This housing plugs a fan module onto a circuit board's edge. Measure forward from the two steel tabs that it rests against, and sideways and up from its middle.

- Held by shoulder screws, 4 in diameter, heads 6, 36 apart. They leave 5 between tab and whatever faces the housing. It must shift 0.5 each way; a steel floor lies 5.3 below the middle.
- Board tongue: 15.1 x 1.57, bevelled, edge 10.5 forward, up to 0.95 off sideways and 0.75 in height at entry.
- Ten contacts, two rows, 2.54 pitch: strip 0.4, shanks 1.6 wide with barbs 2.0 across, inner faces 0.8 apart, humps reaching 2.28 from the middle. They enter from behind and seat 2.8 forward.
- Cable: four 1.3 cores at 1.27 pitch, centred 1.5 forward and 3.81 to one side.
- Cap behind: two arms 6.6 high, 10.8 to 11.9 from the middle. Their hooks reach in to 10.3 and bear 10.6 forward.

Pull: 30 N. V-0. Yearly: 20,000.

Float decides the ears. Holes of 5 mm on 4 mm shoulders give 0.5 mm each way, and a thickness of 4.7 mm leaves 0.3 mm of end play. At 9.6 mm high the housing just has that drop above the floor.

The mouth is 17.1 x 4.1 mm, so it catches a tongue 1.0 mm off sideways. It narrows over 1.7 mm to a slot of 15.35 x 1.8 mm.

Contact cells are 1.7 mm wide, so the barbs bite 0.15 mm a side. Their first 4.7 mm has no draft, for an even grip. Two small bars back the cable where the cap clamps it.

Each ear carries 15 N past the cap's passage, where two strips 1.3 mm high and 4.7 mm deep remain. From the outer edge of the screw's head the lever is 9.9 mm, which gives 149 / 9.6 = 16 MPa, low for PBT-GF30 V0. The mould needs two slides: one for the mouth, one for the cells.

The model, in CadQuery:

```python
"""Socket housing."""

from math import radians, tan

import cadquery as cq

DRAFT = 0.6  # degrees
CORNER_R = 0.5
SHOULDER_D, SHOULDER_L, FLOAT, END_PLAY = 4, 5, 0.5, 0.3  # the socket floats on two shoulders
SOCKET_H = 9.6
SOCKET_L = 17
NOSE_HALF = 11.1
EAR_L, EAR_HALF, EAR_PITCH = SHOULDER_L - END_PLAY, 21.5, 36
NOTCH_L, NOTCH_HALF, NOTCH_SLOPE = 3.5, 8, 0.8
WAYS, PITCH, SLOT_W, SLOT_H, MOUTH_W, MOUTH_H, CORING_Z, CORING_H = 5, 2.54, 15.35, 1.8, 17.1, 4.1, 3.5, 1
CHANNEL_Y, CHANNEL_H, PASSAGE_Y = 10.3, 7, 12.7
ARROW, ARROW_DEPTH = [(3.8, -6.1), (8.5, -7.5), (7.4, -6.1), (8.5, -4.7)], 0.3
SLOT_DEPTH, FUNNEL, CORING_DEPTH, CATCH, CATCH_X, WALL = 7.5, 1.7, 4, 0.4, 10.5, 1.2
CELL_W, CELL_IN, CELL_OUT, CELL_SEAT, CELL_END = 1.7, 0.4, 2.3, 7.5, 15.7
BED_X, BED_H, POCKET_X, POCKET_Y, POCKET_L, POCKET_W = 2.8, 6.2, 6.6, 8.3, 3.8, 2.4
CORES = 4
CORE_D = 1.3
CORE_PITCH = PITCH / 2
CORE_X = 1.5
SQUEEZE = 0.25
SLOPE = tan(radians(DRAFT))
ways = [(k - (WAYS - 1) / 2) * PITCH for k in range(WAYS)]
ribbon_y, ribbon_w = ways[0] + CORE_PITCH, CORES * CORE_PITCH

top, mouth = SOCKET_H / 2, (SOCKET_L, 0, 0)

# Ears and nose
end = EAR_HALF - top * SLOPE
housing = (
    cq.Workplane("YZ")
    .polyline([(EAR_HALF, 0), (end, top), (-end, top), (-EAR_HALF, 0), (-end, -top), (end, -top)])
    .close()
    .pushPoints([(-EAR_PITCH / 2, 0), (EAR_PITCH / 2, 0)])
    .circle(SHOULDER_D / 2 + FLOAT)
    .extrude(EAR_L)
)
end = NOSE_HALF - (SOCKET_L - EAR_L) * SLOPE
nose = (
    cq.Workplane("XY", origin=(0, 0, -top))
    .polyline([(EAR_L, -NOSE_HALF), (SOCKET_L, -end), (SOCKET_L, end), (EAR_L, NOSE_HALF)])
    .close()
    .extrude(SOCKET_H)
)
housing = housing.union(nose)

# Notch for the cable
end = NOTCH_HALF - NOTCH_SLOPE
notch = (
    cq.Workplane("XY", origin=(0, 0, -top))
    .polyline([(0, -NOTCH_HALF), (NOTCH_L, -end), (NOTCH_L, end), (0, NOTCH_HALF)])
    .close()
    .extrude(SOCKET_H)
)
housing = housing.cut(notch)

# A bed that the contacts seat on, and two bars that the cap clamps the ribbon on
bed = cq.Workplane("YZ", origin=(BED_X, 0, 0)).rect(2 * NOTCH_HALF, BED_H).extrude(NOTCH_L - BED_X)
bar_z = (BED_H / 2 + CELL_OUT) / 2
bars = (
    cq.Workplane("YZ", origin=(BED_X, 0, 0))
    .pushPoints([(ribbon_y, -bar_z), (ribbon_y, bar_z)])
    .rect(ribbon_w, BED_H / 2 - CELL_OUT)
    .extrude(CORE_X + CORE_D / 2 - SQUEEZE - BED_X)
)
housing = housing.union(bed).union(bars)

# A passage, a catch and a channel for each arm of the cap
ledge, end = CHANNEL_Y + CATCH, CHANNEL_Y - (SOCKET_L - CATCH_X) * SLOPE
channel = (
    cq.Workplane("XY", origin=(0, 0, -CHANNEL_H / 2))
    .polyline([
        (0, ledge), (CATCH_X, ledge), (CATCH_X, CHANNEL_Y),
        (SOCKET_L, end), (SOCKET_L, PASSAGE_Y), (0, PASSAGE_Y),
    ])
    .close()
    .extrude(CHANNEL_H)
)
housing = housing.cut(channel).cut(channel.mirror("XZ"))

# Mouth: funnel, card slot and two rows of coring
funnel = (
    cq.Workplane("YZ", origin=mouth)
    .rect(MOUTH_W, MOUTH_H)
    .workplane(offset=-FUNNEL)
    .rect(SLOT_W, SLOT_H)
    .loft()
)
slot = cq.Workplane("YZ", origin=mouth).rect(SLOT_W, SLOT_H).extrude(-SLOT_DEPTH)
coring = (
    cq.Workplane("YZ", origin=mouth)
    .rarray(PITCH, 2 * CORING_Z, WAYS, 2)
    .rect(CELL_W, CORING_H)
    .extrude(-CORING_DEPTH, taper=DRAFT)
)
housing = housing.cut(funnel).cut(slot).cut(coring)

# A cell for each contact: a straight seat, then drafted
for start, end, taper in ((BED_X, CELL_SEAT, 0), (CELL_SEAT, CELL_END, DRAFT)):
    cells = (
        cq.Workplane("YZ", origin=(start, 0, 0))
        .rarray(PITCH, CELL_IN + CELL_OUT, WAYS, 2)
        .rect(CELL_W, CELL_OUT - CELL_IN)
        .extrude(end - start, taper=taper)
    )
    housing = housing.cut(cells)

# Cored from below
pockets = (
    cq.Workplane("XY", origin=(0, 0, -top))
    .pushPoints([(POCKET_X, POCKET_Y), (POCKET_X, -POCKET_Y)])
    .placeSketch(cq.Sketch().rect(POCKET_L, POCKET_W).vertices().fillet(CORNER_R))
    .extrude(SOCKET_H - WALL, taper=DRAFT)
)
housing = housing.cut(pockets)

# Arrow at way 1
arrow = cq.Workplane("XY", origin=(0, 0, top)).polyline(ARROW).close().extrude(-ARROW_DEPTH)
housing = housing.cut(arrow)

result = housing
```
